In a soldering robot's head, a 16 mm splined shaft slides up and down through a rotating hub that turns it. From the top face of the head's floor: two 25 × 37 × 7 mm bearings lie side by side just below it, and a retainer with its screw heads rises 3.7 mm above it out to a radius of 27 mm. A KM5 nut with a 2.5 mm spacer clamps the inner rings from below. The spline nut, 31 mm across and 42.5 mm long under its flange, and an 11 mm wide belt wheel go on top, held by four M4 on a 40 mm circle. The hub passes 1.8 N m and about 200 N sideways, and a proximity switch of 2 mm range, its middle 12 mm above the floor and its face 31 mm from the axis, must find its home angle. 200 yearly.

All the fits are round and share one axis, so the hub is turned from C45. Steel also takes the M25 × 1.5 thread and the clamped bearing seat.

From below come the thread, an undercut and the 25 mm seat. A shoulder 28.6 mm across bears on the inner ring only. The body widens to 48 mm no lower than 4.5 mm above the floor, so it turns 0.8 mm clear of the retainer's screws.

Most of the spline nut sinks into a 31.04 mm bore, 32 mm deep; the belt wheel surrounds the rest. Below it the bore narrows to 18 mm, which clears the shaft. Four M4 threads fit in the wall, with 2 mm of metal outside them and 2.5 mm inside.

A radial M6 hole 12 mm above the floor takes a screw whose head is the switch's target. The spline nut sits above the bearings, so the side load also tilts the close-set pair.

The model, in CadQuery:

```python
"""R hub, about the shaft's axis; the top face of the head's floor is at z = 22."""

import math
import cadquery as cq

LEAD_IN = 0.5
SENSOR, SENSOR_LIFT = (11, 28, 12), 6  # the proximity switch, and the spacers that raise it level with its target
HEAD_FLOOR_Z = (2, 22)
HUB_BEARING = (25, 37, 7)
SPLINE_NUT_D = 31
SPLINE_PCD = 40
HUB_TOP = 62
R_WHEEL_W = 11
SPLINE_FLANGE = 7
PITCH = {4: 0.7}

SPLINE_SCREWS = (4, 25)  # ISO4762 M4x25
HOME_DOG = (6, 8)  # ISO4762 M6x8; its head is the switch's target
HOME_DOG_Z = HEAD_FLOOR_Z[1] + SENSOR_LIFT + SENSOR[2] / 2

HUB_THREAD = (-2.5, 4.2)

seat, top, bore, (end, start) = HUB_BEARING[0] / 2, HEAD_FLOOR_Z[1], SPLINE_NUT_D / 2 + 0.02, HUB_THREAD
hub = (
    cq.Workplane("XZ")
    .polyline([(9, end), (seat - 1.1, end), (seat, end + 1.1), (seat, start), (seat - 1.1, start), (seat - 1.1, start + 2.5),
               (seat, start + 2.5), (seat, top), (14.3, top), (14.3, 26.5), (23.5, 26.5), (24, 27), (24, HUB_TOP - 0.5), (23.5, HUB_TOP),
               (bore + LEAD_IN, HUB_TOP), (bore, HUB_TOP - LEAD_IN), (bore, 30), (9, 30)])
    .close()
    .revolve(360, (0, 0, 0), (0, 1, 0))
)

# Blind tapped holes for the spline screws, with the tap's and the drill's run-out
d, length = SPLINE_SCREWS
tap_depth = math.ceil(length + 1.5 * PITCH[d]) - R_WHEEL_W - SPLINE_FLANGE
drill_depth = tap_depth + math.ceil(2 * PITCH[d])
for diameter, depth in [(d, tap_depth), (d - PITCH[d], drill_depth)]:
    hub = (
        hub.faces(">Z")
        .workplane(origin=(0, 0, HUB_TOP))
        .polarArray(SPLINE_PCD / 2, 45, 360, 4)
        .hole(diameter, depth)
    )

# Tapped hole for the home dog, through the wall
dog_hole = cq.Workplane("YZ", origin=(-24, 0, HOME_DOG_Z)).circle(HOME_DOG[0] / 2).extrude(10)

result = hub.cut(dog_hole)
```
